Between the paddle hinges of a satellite, removable covers close the hull. Two of the four sit over batteries and must radiate their heat to space; those are wanted here.

Heights are from the separation plane, angles from the middle of the opening.

- Opening: 60.3° wide between metal strips, from height 189 to 318.5 mm.
- Above it a platform juts out to radius 330 mm. At the middle of the opening a screw head hangs 2.4 mm below the platform, at radius 324 mm.
- Backing ledges at both sides: outer radius 301.5 mm, with M4 threads at ±27.3° and heights 207 and 282 mm.
- The outside should lie flush with the hull at radius 303 mm.
- It comes off from outside with a screwdriver.
- Only its own mass loads it: at 15 g along the spin axis, and outward by the spin at 2.8 turns a second.
- Sunlight, vacuum and repeated heating and cooling.
- Four a year.

The hull is a plain cylinder here, so the cover can be flat sheet rolled to one radius. No forming tool is needed.

I use 1.52 mm 5052-H32, which fills the step from the ledge at 301.5 mm to the hull at 303. The panel weighs about 166 g, so launch puts only 24 N on its four screws along the axis, and the spin 15 N outward: about 29 N together.

It spans 59.8° and runs from height 189.3 to 318.2 mm. That leaves roughly 1.3 mm at each side and 0.3 mm above and below, so it goes in by hand and can expand. On its way in it passes 4 mm low, under the platform's screw head, then rises before it reaches the hull. Four 4.5 mm holes meet the M4 threads. Outline and holes are laser-cut before rolling.

Both faces are painted black. In vacuum the inside must take up what the batteries radiate, and the outside must shed it to space. Bare aluminium does both poorly, black paint does both well. It also absorbs sunlight, which the craft's spin spreads round the hull.

CAD program (build123d, mm):

```python
"""Dark panel."""

from collections import namedtuple
from math import cos, radians, sin
from build123d import *

SKIN = 1.52
BAND_R = 303
WAIST_Z, RIM_LIP = 328, 9.53
BAND_SPAN, BAND_SCREW_IN, BAND_SCREW_Z = 59.8, 2.6, (207, 282)
BAND_Z, BAND_TOP = 189, WAIST_Z - RIM_LIP
PITCH = {2: 0.4, 3: 0.5, 4: 0.7, 5: 0.8, 6: 1, 8: 1.25, 10: 1.5, 12: 1.75}
CLEAR = {2: 2.4, 3: 3.4, 4: 4.5, 5: 5.5, 6: 6.6, 8: 9, 10: 11}
BASE = (Align.CENTER, Align.CENTER, Align.MIN)
Bore = namedtuple("Bore", "at along d depth kind chamfer", defaults=["drill", 0])


def cut_bores(bores, lead=1.5):
    for d, depth, kind, size in dict.fromkeys(b[2:] for b in bores):
        mouths = [Plane(Vector(b.at) - Vector(b.along).normalized() * lead, z_dir=b.along) for b in bores if b[2:] == (d, depth, kind, size)]
        with Locations(*mouths):
            Cylinder(d / 2, lead + depth, align=BASE, mode=Mode.SUBTRACT)
            if kind == "blind":
                Cylinder((d - PITCH[d]) / 2, lead + depth + 3 * PITCH[d], align=BASE, mode=Mode.SUBTRACT)
            if size:
                with Locations((0, 0, lead - size)):
                    Cone(d / 2 + 2 * size, d / 2 - size, 3 * size, align=BASE, mode=Mode.SUBTRACT)


def polar(r, azimuth, z=0.0):
    return Vector(r * cos(radians(azimuth)), r * sin(radians(azimuth)), z)


def rounded(corners, radii=None):
    """A sketch from its corners; radii: {number of a corner: radius}."""
    corners = [Vector(c) for c in corners]
    area = sum(a.cross(b).Z for a, b in zip(corners, corners[1:] + corners[:1]))
    with BuildSketch(mode=Mode.PRIVATE) as sketch:
        Polygon(*(corners if area > 0 else corners[::-1]), align=None)
        for k, radius in (radii or {}).items():
            fillet(sketch.vertices().sort_by_distance(corners[k])[0], radius)
    return sketch.sketch


def radial(r, azimuth, z, d, depth, kind="drill"):
    return Bore(polar(r, azimuth, z), polar(-1, azimuth), d, depth, kind)


BAND_BORES = [radial(BAND_R, s * (BAND_SPAN / 2 - BAND_SCREW_IN), z, CLEAR[4], SKIN + 0.5) for s in (-1, 1) for z in BAND_SCREW_Z]


def add_rolled(r, span, low, high, t=SKIN, middle=0.0):
    """A rolled sheet, of outside radius r, that spans so many degrees about an azimuth."""
    start = Plane(Vector(0, 0, 0), x_dir=polar(1, middle - span / 2), z_dir=polar(1, middle - span / 2 - 90))
    revolve(start * rounded([(r - t, low), (r, low), (r, high), (r - t, high)]), Axis.Z, span)


bores = BAND_BORES

with BuildPart() as panel:
    add_rolled(BAND_R, BAND_SPAN, BAND_Z + 0.3, BAND_TOP - 0.3)
    cut_bores(bores)

result = panel.part
```
